Two of these hold a 5 kg power distribution unit in a 19 inch rack, one at each side, so 8,000 are needed a year. Measured from the case's side wall, its front face and its mid-height, the rack screws lie 14.05 mm out and 15.875 mm above and below, the ear ends 22.8 mm out, and the case offers M5 threads at mid-height, 26, 67, 108 and 149 mm back. There is 6.5 mm between case and rack behind the ear and 44.4 mm of height; the case must mount flush or at least 70 mm further back, which puts its centre of mass up to 210 mm behind the ear.

Setback decides the long leg. Six holes at the case's own 41 mm pitch take its four screws in three positions: flush, 41 or 82 mm back. Countersinks keep the heads flush, so the leg uses only 2 of the 6.5 mm beside the case.

Thickness follows from the load. Half of 5 kg at 210 mm makes about 5,150 N·mm, or 162 N at each rack screw. Over the 12 mm to the leg, on half the ear's height, that bends 2 mm steel to about 134 MPa. Soft DC01 starts to yield near 140, so this is close; 1.5 mm would reach 238.

I stamp it from DC01, bend it once and powder coat it. It is symmetric about mid-height, so turned over it fits the other side and one tool makes both. The rack holes are slots, 11 x 7.5 mm, to take up differences between racks.

The model, in CadQuery:

```python
"""Rack bracket. The leg lies against the case at x = 0; turned over, it serves the left side."""

import cadquery as cq

W = 437
H = 43.6
RACK_W, RACK_HOLES, RACK_PITCH, RACK_SLOT = 482.6, 465.1, 31.75, (11, 7.5)
EAR, EAR_SLOT = (RACK_W - W) / 2, (RACK_HOLES - W) / 2
BRACKET_L, BRACKET_T, BRACKET_R, BRACKET_CORNER = 240, 2, 2, 2
BRACKET_HOLE, BRACKET_SINK = 6.6, 9.4
BRACKET_FIRST, BRACKET_PITCH = 26, 41
BRACKET_Y = [BRACKET_FIRST + i * BRACKET_PITCH for i in range(6)]

bend = BRACKET_T + BRACKET_R
bracket = (
    cq.Workplane("XY")
    .moveTo(bend, 0)
    .lineTo(EAR, 0)
    .lineTo(EAR, BRACKET_T)
    .lineTo(bend, BRACKET_T)
    .tangentArcPoint((BRACKET_T, bend), relative=False)
    .lineTo(BRACKET_T, BRACKET_L)
    .lineTo(0, BRACKET_L)
    .lineTo(0, bend)
    .tangentArcPoint((bend, 0), relative=False)
    .close()
    .extrude(H / 2, both=True)
    .edges("(|Y and >X) or (|X and >Y)")
    .fillet(BRACKET_CORNER)
)

slots = (
    cq.Workplane("XZ")
    .pushPoints([(EAR_SLOT, -RACK_PITCH / 2), (EAR_SLOT, RACK_PITCH / 2)])
    .slot2D(*RACK_SLOT)
    .extrude(-BRACKET_T)
)

result = (
    bracket.cut(slots)
    .copyWorkplane(cq.Workplane("YZ", origin=(BRACKET_T, 0, 0)))
    .pushPoints([(y, 0) for y in BRACKET_Y])
    .cskHole(BRACKET_HOLE, BRACKET_SINK, 90, depth=BRACKET_T)
)
```
